A breaker stays closed while this hook stands under its latch arm, and must trip when a button or a striker turns the hook; 2,000 are needed a year, for an indoor mechanism. From its 5 mm pivot pin, with x rearwards and z up, the loaded latch arm rests at z -31 with its front face at x 0.6 and presses down with an estimated 400 N at most, while a plate at x 6 limits the swing to 7°. The button pushes rearwards at x -41, z 30 over 3 mm, the striker lifts at x -33, z 0 with 80 N over 4 mm, and a 10 N return spring of 6.4 mm bore sits between plate and hook at z 30, ending at x -33.

The hook must hold 400 N on a small edge and let go cleanly thousands of times, so it is cut from 4 mm wear steel of 450 HB. The bore is reamed to 5.1 mm.

The ledge reaches 2.4 mm under the latch arm. On 2.4 x 4 mm the pressure is 42 MPa. The ledge is clear after about 4.4° of the 7° swing, and the button's 3 mm gives about 6°.

With friction of 0.15 the latch resists with 60 N at 31 mm, and the spring adds 10 N at 30 mm. The striker's 80 N at 33 mm is worth 85 N at the ledge, against about 70 N needed.

An arm runs forwards from the pivot for the striker and turns up to z 38 to meet the button. A 4 mm wide peg behind it centres the spring. A heel 13 mm above the pivot meets the plate and ends the swing.

CAD program (CadQuery, mm):

```python
"""Trip hook."""

from math import radians, sin
import cadquery as cq

BUTTON_AT = (-4, 1022)
PLATE_T = 4
BACK_PLATE_Y = 341
LEVER_Y = 336.6
CAM_T = 5
PILLAR_Y = BACK_PLATE_Y - PLATE_T
LATCH_Z = 962
LATCH_LIFT = 1  # unloaded, the latch rises so far over the hook's ledge
HOOK_PIVOT = (331, 992)
HOOK_SWING = 7
HOOK_FACE = 290


def make_trip_hook():
    """x runs rearwards from its pivot and y upwards, which the text calls z. Button and striker draw its ledge from under the latch."""
    y, z = HOOK_PIVOT
    ledge, shank, face, peg = LATCH_Z - LATCH_LIFT - z, LEVER_Y - CAM_T - y, HOOK_FACE - y, BUTTON_AT[1] - z
    heel = PILLAR_Y - y - 13 * sin(radians(HOOK_SWING))
    edge = [(shank, -5), (shank, ledge), (3, ledge), (3, ledge - 2), (-2, ledge - 7), (-9, ledge - 7), (-9, -6), (-15, 0), (face, 0)]
    edge += [(face, peg + 8), (face + 8, peg + 8), (face + 8, peg + 2), (face + 14, peg + 2), (face + 14, peg - 2), (face + 8, peg - 2)]
    edge += [(face + 8, 13), (heel, 13), (heel, 0)]
    return (
        cq.Workplane("XY")
        .polyline(edge)
        .close()
        .extrude(2, both=True)
        .union(cq.Workplane("XY").circle(11 / 2).extrude(2, both=True))
        .faces(">Z")
        .workplane(origin=(0, 0, 0))
        .hole(5.1)
    )


result = make_trip_hook()
```
